- Front disc of a suction fan's closed impeller. It covers the blades' open edges and turns with them at 28,000 rpm.
- Datum: the fan's axis, with z = 0 at the eye's end face.
- Nine blades of 1.1 mm at z = 0, widening with 1° draft. Their edges end on an arc of R28 about radius 36 mm, z = -17. Between 17.8 and 30 mm radius each has a tongue that stands 0.4 mm further out.
- Each blade's middle line passes 16 mm at 5°, 24 mm at 35° and 31.3 mm at 60°.
- The fixed funnel outside follows an R25.9 arc about the same centre. Its inlet is 27 mm wide and its lip lies at z = -0.6. Nothing may touch at speed.
- The impeller is 65 mm across.
- Damp, dusty air.
- 60,000 yearly.

Between blade edges and funnel there are only 2.1 mm, to be shared by wall and running gap. I give the wall 1.3 mm and the gap 0.8 mm. The disc keeps the funnel's arc, so the gap is even along it.

At 28,000 rpm the rim moves at 95 m/s. A free ring of PA6-GF30 would then carry 1,360 x 95² = 12 MPa, which this material bears easily. Its low density also keeps the rotor light.

Nine grooves, 0.4 mm deep, take the blades' tongues. They centre the disc on the impeller and hold the weld, and 0.9 mm of wall remains under them.

The eye opens at 27.5 mm, slightly wider than the 27 mm inlet, so the incoming air meets no edge. The disc is a plain bowl, nearly 11 mm high, that moulds along its axis. Feeding it evenly round the eye helps it to stay round, which leaves less to balance. The assembled fan must still be balanced, to 0.08 g mm: this disc weighs 5.2 g and alone would use that up at 0.015 mm off the axis.

The model, in CadQuery:

```python
"""Shroud. The eye's end face, the brief's z = 0, lies at z = 27 here; the blades are on the +z side."""

import math
import cadquery as cq

DRAFT = 1
PARTITION_Z = 46
IMPELLER_R, BLADES, BLADE_T, IMPELLER_T = 32.5, 9, 1.1, 1.3
EYE_Z, SHROUD_CENTRE, SHROUD_R = 27, (36, 10), 28  # the shroud's section is an arc
BACK_CENTRE, BACK_R = (34, -13), 55  # and so is the back plate's
TONGUE_R, TONGUE_H = (18, 29.5), 0.4  # each blade's edge stands in a groove of the shroud, which centres it and takes the weld


def polar(r, angle):
    return r * math.cos(math.radians(angle)), r * math.sin(math.radians(angle))


def closed(*points):
    return [*points, points[0]]


def blades():
    """Nine blades from the shroud to the back plate, thicker at the root, each with a tongue for the shroud."""
    section = (
        cq.Sketch()
        .polygon(closed((2, EYE_Z), (IMPELLER_R + 1, EYE_Z), (IMPELLER_R + 1, PARTITION_Z), (2, PARTITION_Z)))
        .push([SHROUD_CENTRE])
        .circle(SHROUD_R, mode="s")
        .reset()
        # the tongue
        .polygon(closed((TONGUE_R[0], EYE_Z), (TONGUE_R[1], EYE_Z), (TONGUE_R[1] + 1, PARTITION_Z), (TONGUE_R[0] - 1, PARTITION_Z)))
        .push([SHROUD_CENTRE])
        .circle(SHROUD_R - TONGUE_H, mode="s")
        .reset()
        .push([BACK_CENTRE])
        .circle(BACK_R + IMPELLER_T / 2, mode="i")
        .reset()
        .clean()
    )
    envelope = cq.Workplane("XZ").placeSketch(section).revolve(360, (0, 0, 0), (0, 1, 0))
    blade = (
        cq.Workplane("XY", origin=(0, 0, EYE_Z))
        .moveTo(*polar(16, 5))
        .threePointArc(polar(24, 35), polar(IMPELLER_R - 1.2, 60))  # swept back, for a fan that turns clockwise
        .offset2D(BLADE_T / 2)
        .extrude(PARTITION_Z - EYE_Z, taper=-DRAFT)
        .intersect(envelope)
    )
    return [blade.rotate((0, 0, 0), (0, 0, 1), i * 360 / BLADES) for i in range(BLADES)]


profile = (
    cq.Sketch()
    .polygon(closed((0, EYE_Z), (IMPELLER_R - 0.25, EYE_Z), (IMPELLER_R, PARTITION_Z), (0, PARTITION_Z)))
    .push([SHROUD_CENTRE])
    .circle(SHROUD_R, mode="i")
    .circle(SHROUD_R - IMPELLER_T, mode="s")
    .reset()
)
shroud = cq.Workplane("XZ").placeSketch(profile).revolve(360, (0, 0, 0), (0, 1, 0))
for blade in blades():
    shroud = shroud.cut(blade)

result = shroud
```
